Each air-cylinder piston has two of these stiffeners, back to back, so 10,000 a year. Take the plane where they meet as z = 0.

On the axis they slip over an 8 mm pilot. A rod shoulder on one side and a 12 mm washer on the other, each 2 mm from the datum, clamp the pair with 7 kN, and in a blow the rod adds up to 2.5 kN. The shoulder's flat is 11.5 mm across.

A ring magnet, 24 x 19 x 2 mm, lies between them, centred on z = 0. Switches outside the cylinder must still sense it.

Polyurethane will be moulded round the rim, so stay within 28 mm diameter. Its buffer passes end-stop blows of up to 3.2 kN into the part, over a ring 14.6 to 22.6 mm across.

The disc must stand the clamping pressure and must not short the magnet, so it is 2 mm stainless 304 strip. At 10,000 a year it is pierced and blanked in a compound die, then its step is pressed.

The hub is flat to 13 mm, wider than the washer, and fills the 2 mm from the datum to the clamp face. Outside it, the disc steps up by 1.15 mm. Two rims back to back therefore stand 2.3 mm apart, and the 2 mm magnet fits between them with 0.15 mm on each side, or 0.08 at its inner edge. The bends have a 2 mm inside radius, equal to the thickness.

The 8.1 mm hole leaves 52 mm² under the rod's shoulder: 7,000 / 52 = 135 MPa, or 183 in a blow, against a yield near 230. The disc, 27 mm across, backs the whole buffer. I estimate 165 MPa in it in the hardest blow, to be tested.

The model, in FreeCAD:

```python
"""Piston disc. The piston's middle plane is z = 0."""

import math
import FreeCAD as App
import Part
from FreeCAD import Vector

DISC_D, DISC_T = 27, 2
DISC_HOLE = 8.1
DISC_HUB = 13
DISC_STEP = 1.15
DISC_BEND = DISC_T
STEP_ANGLE = math.acos(1 - DISC_STEP / (2 * DISC_BEND + DISC_T))


def disc_face(z, r0, r1):
    """One face of the piston disc from radius r0 to r1: the hub at height z, two bends, the rim."""
    rise_r = DISC_BEND + DISC_T - z
    fall_r = DISC_BEND + z

    def toward(angle):
        return Vector(math.sin(angle), 0, -math.cos(angle))

    hub_end = Vector(DISC_HUB / 2, 0, z)
    rise_centre = hub_end + Vector(0, 0, rise_r)
    rise_mid = rise_centre + toward(STEP_ANGLE / 2) * rise_r
    rise_end = rise_centre + toward(STEP_ANGLE) * rise_r
    fall_centre = rise_end + toward(STEP_ANGLE) * fall_r
    fall_mid = fall_centre - toward(STEP_ANGLE / 2) * fall_r
    fall_end = fall_centre + Vector(0, 0, fall_r)

    return [
        Part.LineSegment(Vector(r0, 0, z), hub_end).toShape(),
        Part.Arc(hub_end, rise_mid, rise_end).toShape(),
        Part.Arc(rise_end, fall_mid, fall_end).toShape(),
        Part.LineSegment(fall_end, Vector(r1, 0, z + DISC_STEP)).toShape(),
    ]


hole, rim = DISC_HOLE / 2, DISC_D / 2
bottom, top = [disc_face(z, hole, rim) for z in (0, DISC_T)]
hole_line = Part.LineSegment(Vector(hole, 0, 0), Vector(hole, 0, DISC_T)).toShape()
rim_line = Part.LineSegment(Vector(rim, 0, DISC_STEP), Vector(rim, 0, DISC_STEP + DISC_T)).toShape()
profile = Part.Face(Part.Wire(bottom + [rim_line] + top[::-1] + [hole_line]))
disc = profile.revolve(Vector(0, 0, 0), Vector(0, 0, 1), 360)

result = disc
Part.show(result)
```
